Each side of a robot chassis needs a wall that carries one driven wheel and joins everything around it. Forty a year. Positions are (x rearward from the axle, z above the floor), in mm.

- Axle at (0, 132). Inside, a gear: 40 mm spigot, four M5 on a 52 mm circle at 45°. Outside, a wheel-bearing housing: same spigot, 88 mm flange, four M6 on 72 mm at 0°.
- Wheel load 460 N, 83 mm outboard of the wall's middle; three times that at sills.
- Floor below at z 80: M5 at x −105, −55, 60, 160, 275.
- Body shell under the floor, to be cleared: its underside runs at z 72 from x −132 to 300, then rises to (370, 196).
- Hatch above at z 316: M5 at x −40, 70, 180.
- Cross walls: M5 at x −110 and 268, z 105, 190, 266.
- Caster bridge: M8 at (297, 254) and (297, 302).
- Battery strap: M5 at x 129 and 153, z 282.
- Stop-button bracket: M5 at (283, 246) and (283, 274).
- Cables cross outward near (261, 300) and return near (0, 240).

One flat plate can take every one of these joints if it is thick enough to be tapped in its edges. At 10 mm, an M5 thread in the edge keeps 2.5 mm of metal on each side, and the housing's M6 threads get their full 10 mm.

The wheel's overhang gives 460 × 0.083 = 38 Nm, or 115 Nm at a sill. The flange rocks on its rim, 80 mm from the farthest screw, so that screw sees at most 1.4 kN from it.

The plate is laser-cut from 6061-T6. The 40 mm bore is then routed, because it alone centres both gear and bearing housing. The drilling jig locates in this bore, so all threads are placed from the axle.

A 30 × 32 mm notch in the top edge lets the cables out, and a 130 × 70 mm window above the axle lets them back in. A second window, 150 × 110 mm, takes out 0.44 kg.

The model, in build123d:

```python
"""Side plate, lying flat: x is rearward from the axle, y is the height above the floor, and z is the thickness."""

from math import cos, radians, sin
from build123d import *

LEFT, RIGHT = -1, 1
SIDES = (LEFT, RIGHT)
HANGING = (Align.CENTER, Align.CENTER, Align.MAX)


def polar(radius, angle):
    return radius * cos(radians(angle)), radius * sin(radians(angle))


def bolt_circle(diameter, count, first=0):
    return [polar(diameter / 2, first + 360 * k / count) for k in range(count)]


PITCH = {2: 0.4, 2.5: 0.45, 3: 0.5, 4: 0.7, 5: 0.8, 6: 1, 8: 1.25}
TAP_DRILL = {2: 1.6, 2.5: 2.05, 3: 2.5, 4: 3.3, 5: 4.2, 6: 5, 8: 6.8}
CLEARANCE = {2: 2.4, 2.5: 2.9, 3: 3.4, 4: 4.5, 5: 5.5, 6: 6.6, 8: 9}
AXLE_Z = 132
DECK_Z = 321
DECK_T = 5
RIM_Z = DECK_Z - DECK_T
SHELL_T = 3
BELLY_Z = 72
STOP_Z = 260
STOP_BRACKET_X = 275
STOP_SCREWS = [(STOP_BRACKET_X + 8, STOP_Z + side * 14) for side in SIDES]
FLOOR_Z = BELLY_Z + SHELL_T
FLOOR_T = 5
FLOOR_X = (-125, 292)
BAY_Z = FLOOR_Z + FLOOR_T
SIDE_T = 10
SIDE_X = (-125, 312)
SIDE_HEEL_Z = 118
SIDE_WINDOWS = [((0, 240), 130, 70), ((155, 170), 150, 110)]
LOOM_NOTCH_X, LOOM_NOTCH = 261, (30, 32)  # the looms pass the batteries outside the side plates, from this notch to the front window
FLOOR_SCREW_X, TOP_SCREW_X, EDGE_THREAD = (-105, -55, 60, 160, 275), (-40, 70, 180), 14
FRONT_WALL_X = -128
REAR_WALL_X = 250
WALL_HOLE = 18
WALL_SCREW_Z = (105, 190, 266)
BRIDGE_SCREWS = [(297, 254), (297, 302)]
BATTERY_SIZE = (197, 165, 170)
BATTERY_X = 141
TRAY_T = 2
MAT_T = 3
BATTERY_Z = BAY_Z + TRAY_T + MAT_T
BATTERY_TOP = BATTERY_Z + BATTERY_SIZE[2]
STRAP_SLOT_UP = 24
STRAP_SCREW_PITCH = 24
PAD_T = MAT_T
PAD_SQUEEZE = 0.2
STRAP_Z = BATTERY_TOP + PAD_T - PAD_SQUEEZE
GEAR_SPIGOT = 40
GEAR_HOLES = bolt_circle(52, 4, 45)
HOUSING_HOLES = bolt_circle(72, 4)


def facing(point, direction, x_dir=None):
    """A place whose z axis points along direction."""
    return Plane(point, x_dir=x_dir, z_dir=direction).location


def spots(points, z=0, frame=Location()):
    return [frame * Pos(x, y, z) for x, y in points]


def drilled(places, diameter, depth):
    with Locations(*places):
        Hole(diameter / 2, depth)


def pilot_depth(thread, depth):
    return depth + 2 * PITCH[thread]


def tapped(places, thread, depth):
    """Blind tapped holes."""
    with Locations(*places):
        Cylinder(thread / 2, depth, align=HANGING, mode=Mode.SUBTRACT)
        Cylinder(TAP_DRILL[thread] / 2, pilot_depth(thread, depth), align=HANGING, mode=Mode.SUBTRACT)


SIDE_AXLE = Pos(0, AXLE_Z)
WALL_THREADS = [(x + WALL_HOLE, z) for x in (FRONT_WALL_X, REAR_WALL_X) for z in WALL_SCREW_Z]
STRAP_THREADS = [(BATTERY_X + side * STRAP_SCREW_PITCH / 2, STRAP_Z + STRAP_SLOT_UP) for side in SIDES]
SIDE_EDGE_THREADS = [*[facing((x, BAY_Z, SIDE_T / 2), (0, -1, 0)) for x in FLOOR_SCREW_X],
                     *[facing((x, RIM_Z, SIDE_T / 2), (0, 1, 0)) for x in TOP_SCREW_X]]


def side_plate_outline():
    front, rear = SIDE_X
    with BuildSketch() as outline:
        Polygon((front, BAY_Z), (FLOOR_X[1], BAY_Z), (rear, SIDE_HEEL_Z), (rear, RIM_Z), (front, RIM_Z), align=None)
        fillet(outline.vertices(), 2)
        for centre, length, height in SIDE_WINDOWS:
            with Locations(centre):
                RectangleRounded(length, height, 15, mode=Mode.SUBTRACT)
        with Locations((LOOM_NOTCH_X, RIM_Z)):
            RectangleRounded(LOOM_NOTCH[0], 2 * LOOM_NOTCH[1], 6, mode=Mode.SUBTRACT)
    return outline.sketch


with BuildPart() as plate:
    extrude(side_plate_outline(), amount=SIDE_T)
    drilled([SIDE_AXLE], GEAR_SPIGOT, SIDE_T)  # H8, centres the gear from inside and the bearing housing from outside
    drilled(spots(GEAR_HOLES, frame=SIDE_AXLE), CLEARANCE[5], SIDE_T)
    drilled(spots(HOUSING_HOLES, frame=SIDE_AXLE), 6, SIDE_T)
    drilled(spots(BRIDGE_SCREWS), 8, SIDE_T)
    drilled(spots([*WALL_THREADS, *STRAP_THREADS, *STOP_SCREWS]), 5, SIDE_T)
    tapped(SIDE_EDGE_THREADS, 5, EDGE_THREAD)

result = plate.part
```
